An air shower's left side case stands on a welded base and needs a bottom that ties its walls together. Take the chamber face of the inner wall, at mid-length, as datum; depths run outward.

- End walls: inner faces 998 mm apart. Outer wall: inner face 199 deep. Inner wall: 1 mm thick.
- In both rear corners the outer wall bends round with a 4 mm inside radius, and its 1 mm flange lines the end wall forward to 175 deep.
- M6 screws with 12 mm washers go into the base at ±350, 45 and 130 deep. M10 floor anchors pass at ±290, 95 deep.
- A blower stand, 335 x 160, lands 110 deep and 22.5 off centre, with an 8.8 kg blower.

When the booth is lifted, the 43 kg base may hang on four screws, 105 N each. The air here has passed only a prefilter, 5 to 40 °C. No weld bead may show outside. We build 500 a year.

The bottom must lie flat on the base and also offer each wall something to join. A shallow tray does both. It is laser-cut and folded from 1.5 mm 304, 997.8 x 197.8 mm, which leaves 0.1 mm to the wall on every side.

Its 20 mm flanges stand up against the walls. They can be spot-welded there, so no bead shows outside. At the front corners the flanges stop 0.15 mm short of each other.

Both rear corners are notched, 5 mm along and 24 mm deep. Without the notches the tray would jam on the outer wall's bend and flanges.

The M6 screws get 8 mm holes, so the case can shift 1 mm to find the base's threads. The anchors get 12 mm holes for the same play. The flat between the flanges takes the 160 mm deep stand.

Under a washer, 105 N / (π x 12 x 1.5 mm) is about 2 MPa of shear. Bending counts for far more. Between the front and rear walls, 198 mm apart, the two screws at one end put about 6300 N mm on the sheet. Spread over some 120 mm of its length, that is 6300 / (120 x 1.5² / 6) = 140 MPa, and 304 yields at about 210 MPa, so the sheet holds.

The part in CadQuery (millimetres):

```python
"""Left foot."""

import cadquery as cq

DEPTH = 1000
LEFT_W = 200
SKIN_T = 1
DECK_T = 1.5
FIT = 0.1  # a side, where one folded piece slides into another
CORNER_GAP = 0.15  # each flange of a tray stops short of its neighbour
SET_HOLE = 8  # for the M6 bolts that hold the cases on the base and the roof between the cases
WALL_R = 4
FOOT_BOLTS = [(x, deep) for x in (-350, 350) for deep in (45, 130)]  # across, and behind the inner wall
ANCHORS = [(-290, 95), (290, 95)]  # for M10 floor anchors
ANCHOR_HOLE = 12
FLANGE = 20
LAP_D = SKIN_T + WALL_R + FLANGE  # the outer wall's return flanges reach so far forward from its outer face, inside the end walls


def channel(plane, width, height, t):
    """Section of a folded channel; inner radii are one thickness."""
    a = width / 2
    return (
        cq.Workplane(plane)
        .moveTo(-a, height)
        .lineTo(-a, 2 * t)
        .tangentArcPoint((-a + 2 * t, 0), relative=False)
        .lineTo(a - 2 * t, 0)
        .tangentArcPoint((a, 2 * t), relative=False)
        .lineTo(a, height)
        .lineTo(a - t, height)
        .lineTo(a - t, 2 * t)
        .tangentArcPoint((a - 2 * t, t), relative=False)
        .lineTo(-a + 2 * t, t)
        .tangentArcPoint((-a + t, 2 * t), relative=False)
        .lineTo(-a + t, height)
        .close()
    )


def tray(length, width, height, t):
    """Sheet on z = 0 with four flanges folded up, corner to corner."""
    pan = cq.Workplane("XY")
    for plane, across, along in (("XZ", length, width), ("YZ", width, length)):
        sheet = channel(plane, across, height, t).extrude(along / 2 - 2 * t, both=True)
        flanges = (
            cq.Workplane(plane)
            .pushPoints([(-(across - t) / 2, height / 2 + t), ((across - t) / 2, height / 2 + t)])
            .rect(t, height - 2 * t)
            .extrude(along / 2 - t - CORNER_GAP, both=True)
        )
        pan = pan.union(sheet).union(flanges)
    return pan


def case_end(width, t=SKIN_T):
    """Foot or lid: a tray that lies close on outer wall and end faces, notched round the wall's flanges."""
    front, rear = SKIN_T + FIT, width - SKIN_T - FIT
    pan = tray(DEPTH - 2 * (SKIN_T + FIT), rear - front, FLANGE, t).translate((0, (front + rear) / 2, 0))
    notches = (
        cq.Workplane("XY")
        .pushPoints([(-DEPTH / 2, width), (DEPTH / 2, width)])
        .rect(2 * (2 * SKIN_T + WALL_R + FIT), 2 * (LAP_D + FIT))
        .extrude(FLANGE)
    )
    return pan.cut(notches)


width = LEFT_W

bolt_holes = cq.Workplane("XY").pushPoints(FOOT_BOLTS).circle(SET_HOLE / 2).extrude(FLANGE)
anchor_holes = cq.Workplane("XY").pushPoints(ANCHORS).circle(ANCHOR_HOLE / 2).extrude(FLANGE)

result = case_end(width, DECK_T).cut(bolt_holes).cut(anchor_holes)
```
